A tank needs a threaded outlet through its wall, fitted from the inside. The wall is 2 to 5 mm thick, with a 30 mm hole.

Datum is the face that presses on the gasket. The gasket is a soft ring, 39 mm across and 5 mm thick, squeezed to about 4.25 mm, and it grips a 28 mm round. Outside the tank an M28 x 2 locknut, 10 mm long, draws everything together. A male R1/2 pipe, 16 mm long, screws in from outside over tape; its last 2.8 mm is unthreaded, and its hexagon stops 1 mm short.

A trip over the hose pulls once with 100 N, about 125 mm from the wall. Otherwise there is only the tank's head. Fish may live in the water, so no metal. Plan for 100,000 a year.

The part is a flange with a hollow shank, injection moulded in ABS along its axis and then threaded inside and out in one chucking.

The shank is 28 mm, to pass the hole, and 19 mm long. With 4.25 mm of gasket and a 5 mm wall, 9.75 mm is left for the nut. The outer thread stops 3 mm from the flange, beneath the gasket. Inside, a 3.5 mm recess takes the pipe's unthreaded end, and G1/2 thread follows right through.

The tug puts 12.5 N m on the shank. Between a 25.5 mm thread root and the 21 mm bore there are about 900 mm³, so the stress is 14 MPa.

The flange is an octagon, 41 mm across flats, so that it covers the gasket and can be held while the nut is tightened. It is 6 mm thick. Eight pockets on the water side leave a 3 mm floor, which keeps the walls even and the gasket's face smooth.

The model, in FreeCAD:

```python
"""Bulkhead. Its origin is the middle of the gasket's face; the shank points to -z."""

import FreeCAD as App
import Part
from FreeCAD import Vector
from math import asin, cos, degrees, pi, radians, sin, tan

DRAFT, CORE_DRAFT = 1, 0.6
CORE_SLOPE = tan(radians(CORE_DRAFT))
G_MAJOR = 20.955
LEAD_IN = 1.3
PORT_RECESS = 3.5
MOUTH = 0.5
SHANK_D, SHANK_L = 28, 19  # passes a 30 mm tank hole
OCTAGON_AF = 41
CORNER_R = 1.2
EDGE_R = 0.5
FLANGE_T = 6
WEB = 2
POCKET_FLOOR = 3
FLANGE_POCKETS = (26, 35.5)

Z = Vector(0, 0, 1)


def taper(d, length):
    """The room of a core pin: d across at z = 0, and wider along z."""
    return Part.makeCone(d / 2, d / 2 + length * CORE_SLOPE, length)


def link(a, b):
    """A straight edge from the end of arc a to the start of arc b."""
    return Part.makeLine(a.valueAt(a.LastParameter), b.valueAt(b.FirstParameter))


def flats(af, sides, length, corner, draft=0):
    """Spanner flats that stand on z = 0, with one flat toward +y."""
    reach = (af / 2 - corner) / cos(pi / sides)
    step = 360 / sides

    def outline(inset, z):
        arcs = []
        for i in range(sides):
            angle = radians((i + 0.5) * step)
            centre = Vector(reach * cos(angle), reach * sin(angle), z)
            arcs.append(Part.makeCircle(corner - inset, centre, Z, i * step, (i + 1) * step))
        edges = []
        for a, b in zip(arcs, arcs[1:] + arcs[:1]):
            edges += [a, link(a, b)]
        return Part.Wire(edges)

    inset = length * tan(radians(draft))
    return Part.makeLoft([outline(0, 0), outline(inset, length)], True, True)


def threaded_hole(d, z0, z1):
    """A female thread right through, with both mouths chamfered."""
    lower = Part.makeCone(d / 2 + MOUTH, d / 2, MOUTH, Vector(0, 0, z0))
    bore = Part.makeCylinder(d / 2, z1 - z0 - 2 * MOUTH, Vector(0, 0, z0 + MOUTH))
    upper = Part.makeCone(d / 2, d / 2 + MOUTH, MOUTH, Vector(0, 0, z1 - MOUTH))
    return bore.multiFuse([lower, upper])


def pockets(diameters, depth):
    """Eight pockets down from z = 0, with a web under each corner of the octagon."""
    inner, outer = diameters[0] / 2, diameters[1] / 2
    hub, rim = inner + EDGE_R, outer - EDGE_R  # where the corner radii have their centres

    def half_angle(r):
        return pi / 8 - asin((WEB / 2 + EDGE_R) / r)

    def outline(inset, z):
        def corner(r, side, start, end):
            angle = side * half_angle(r)
            centre = Vector(r * cos(angle), r * sin(angle), z)
            return Part.makeCircle(EDGE_R - inset, centre, Z, start, end)

        a_hub, a_rim = degrees(half_angle(hub)), degrees(half_angle(rim))
        middle = Vector(0, 0, z)
        outer_arc = Part.makeCircle(outer - inset, middle, Z, -a_rim, a_rim)
        inner_arc = Part.makeCircle(inner + inset, middle, Z, -a_hub, a_hub)
        c1 = corner(rim, 1, a_rim, 112.5)
        c2 = corner(hub, 1, 112.5, 180 + a_hub)
        c3 = corner(hub, -1, 180 - a_hub, 247.5)
        c4 = corner(rim, -1, 247.5, 360 - a_rim)
        return Part.Wire([outer_arc, c1, link(c1, c2), c2, inner_arc, c3, link(c3, c4), c4])

    inset = depth * tan(radians(DRAFT))
    pocket = Part.makeLoft([outline(0, 0), outline(inset, -depth)], True, True)
    return Part.makeCompound([pocket.rotated(Vector(), Z, i * 360 / 8) for i in range(8)])


shank = Part.makeCylinder(SHANK_D / 2, SHANK_L, Vector(0, 0, -SHANK_L))
shank = shank.makeChamfer(LEAD_IN, [e for e in shank.Edges if e.BoundBox.ZMax < -SHANK_L + 0.1])

port = (
    taper(G_MAJOR + 2 * MOUTH, PORT_RECESS)
    .rotated(Vector(), Vector(1, 0, 0), 180)
    .translated(Vector(0, 0, PORT_RECESS - SHANK_L))
)

flange = flats(OCTAGON_AF, 8, FLANGE_T, CORNER_R, DRAFT)
flange = flange.makeFillet(EDGE_R, [e for e in flange.Edges if e.BoundBox.ZMin > FLANGE_T - 0.1])

result = (
    flange.fuse(shank)
    .cut(threaded_hole(G_MAJOR, PORT_RECESS - SHANK_L, FLANGE_T))
    .cut(port)
    .cut(pockets(FLANGE_POCKETS, FLANGE_T - POCKET_FLOOR).translated(Vector(0, 0, FLANGE_T)))
    .removeSplitter()
)
Part.show(result)
```
